This rocking carrier drives the count in a hand stamp: it holds the pawl and swings 48° on the wheels' shaft at each print. Datum is that shaft's axis (3.95 mm diameter) and the head's middle plane, y to the back, z up. The head's walls are 17 mm out on each side, with a 0.3 mm shim inside each. The stack of wheels between its own sides is 30.2 mm long. The pawl hinges on a 2 mm rod at y −14.8, z 2.4. A link pushes on the right only, by a stud with a 2.95 mm shoulder and a 2 mm tail, riveted over to 3 mm, at y −10.5, z 6.3, with up to 50 N at x = 19.9; turning all six wheels takes about 320 N mm. When the count is switched off, a feeler at x = −15.5, 1 mm longer than the pawl, must rest on this part and keep the pawl off teeth of 10.2 mm radius. 30,000 a year.

Two bearings and a hinge rod have to stay in line, so I make one U from 1.5 mm DC01 steel in a progressive die, and drill and ream the pivot holes after bending. It is blackened.

The U is 33.3 mm wide outside, which leaves 0.05 mm beside each shim, and 30.3 mm inside for the stack. The link pushes on one cheek only; a narrow web across the front, above the pawl's hinge, makes the other cheek follow. The 50 N on the 2 mm stud is 50 / (2 × 1.5) = 17 MPa of bearing pressure. But the link pushes 4 mm outside the cheek's middle, and tilts the stud with 50 × 4 = 200 N mm. The tail alone would press a further 6 × 200 / (2 × 1.5²) = 267 MPa into the ends of its hole, and DC01 yields at 280 MPa at most. So the stud must be riveted tight, for its shoulder and set end to take the tilt on the cheek's faces. On a ring of 2.95 mm round a 2 mm hole, with a section modulus of 2 mm³, that is about 200 / 2 = 100 MPa, and mild steel will do.

The lower front edge of each cheek is an arc of 9.7 mm radius about the shaft. The feeler rests there when the count is off. Being 1 mm longer, it holds the pawl at about 10.7 mm, half a millimetre clear of the teeth. The cheeks are alike, so one shape serves both sides.

CAD program (CadQuery, mm):

```python
"""Swing."""

from math import asin, cos, degrees, radians, sin
import cadquery as cq


def polar(r, angle, about=(0, 0)):
    return about[0] + r * cos(radians(angle)), about[1] + r * sin(radians(angle))


PLAY = 0.05  # left beside each shim
YOKE_T = 2
YOKE_X = 19
SHAFT_D = 4
SHIM_T = 0.3
SWING_T = 1.5
SWING_X = YOKE_X - YOKE_T - SHIM_T - PLAY
SWING_R, SWING_TOP, SWING_FOOT, WEB_FRONT, WEB_BACK = 0.8, 7.5, -2, -19, -15.2
SWING_HUB_R, CAM_R, CAM_END, CRANK_R, CRANK_ANGLE, CRANK_EYE_R = 4.5, 9.7, 240, 12.3, 149, 2.4
ROD_D = 2
PAWL_PIVOT = (-14.8, 2.4)
CRANK = polar(CRANK_R, CRANK_ANGLE)


def corners(*points):
    """Selects the cheek's edges across its thickness at these points."""
    first, *rest = [cq.selectors.NearestToPointSelector((SWING_X - SWING_T / 2, *p)) for p in points]
    for selector in rest:
        first = first + selector
    return first


def block(half, top, end):
    """A block as long as the web, from the end of the channel's legs up to top."""
    return cq.Workplane("XY", origin=(0, WEB_FRONT, end)).box(
        2 * half, WEB_BACK - WEB_FRONT, top - end, centered=(True, False, False)
    )


bend_z, ear = SWING_TOP - SWING_T - SWING_R, CRANK[0] - CRANK_EYE_R

# cheek; its cam props the pawl when the count is off
start = 180 - degrees(asin(SWING_FOOT / CAM_R))
cheek = (
    cq.Workplane("YZ", origin=(SWING_X - SWING_T, 0, 0))
    .moveTo(*polar(CAM_R, start))
    .threePointArc(polar(CAM_R, (start + CAM_END) / 2), polar(CAM_R, CAM_END))
    .lineTo(*polar(SWING_HUB_R, 305))
    .lineTo(*polar(SWING_HUB_R, 65))
    .lineTo(*polar(CRANK_EYE_R, 65, CRANK))
    .lineTo(ear, CRANK[1])
    .lineTo(ear, bend_z - 0.6)
    .lineTo(WEB_BACK, bend_z - 0.6)
    .lineTo(WEB_BACK, bend_z)
    .lineTo(WEB_FRONT, bend_z)
    .lineTo(WEB_FRONT, SWING_FOOT)
    .close()
    .extrude(SWING_T)
    .edges(corners((WEB_FRONT, SWING_FOOT), polar(CAM_R, CAM_END)))
    .fillet(1)
    .pushPoints([(0, 0)])
    .circle(SWING_HUB_R)
    .extrude(SWING_T)
    .pushPoints([CRANK])
    .circle(CRANK_EYE_R)
    .extrude(SWING_T)
    .pushPoints([(0, 0)])
    .circle(SHAFT_D / 2)
    .cutThruAll()
    .pushPoints([PAWL_PIVOT, CRANK])
    .circle(ROD_D / 2)
    .cutThruAll()
)

# web, bent down into both cheeks
web = (
    block(SWING_X, SWING_TOP, bend_z - 0.5)
    .edges("|Y and >Z")
    .fillet(SWING_R + SWING_T)
    .cut(
        block(SWING_X - SWING_T, SWING_TOP - SWING_T, bend_z - 0.5)
        .edges("|Y and >Z")
        .fillet(SWING_R)
    )
)

result = web.union(cheek).union(cheek.mirror("YZ"))
```
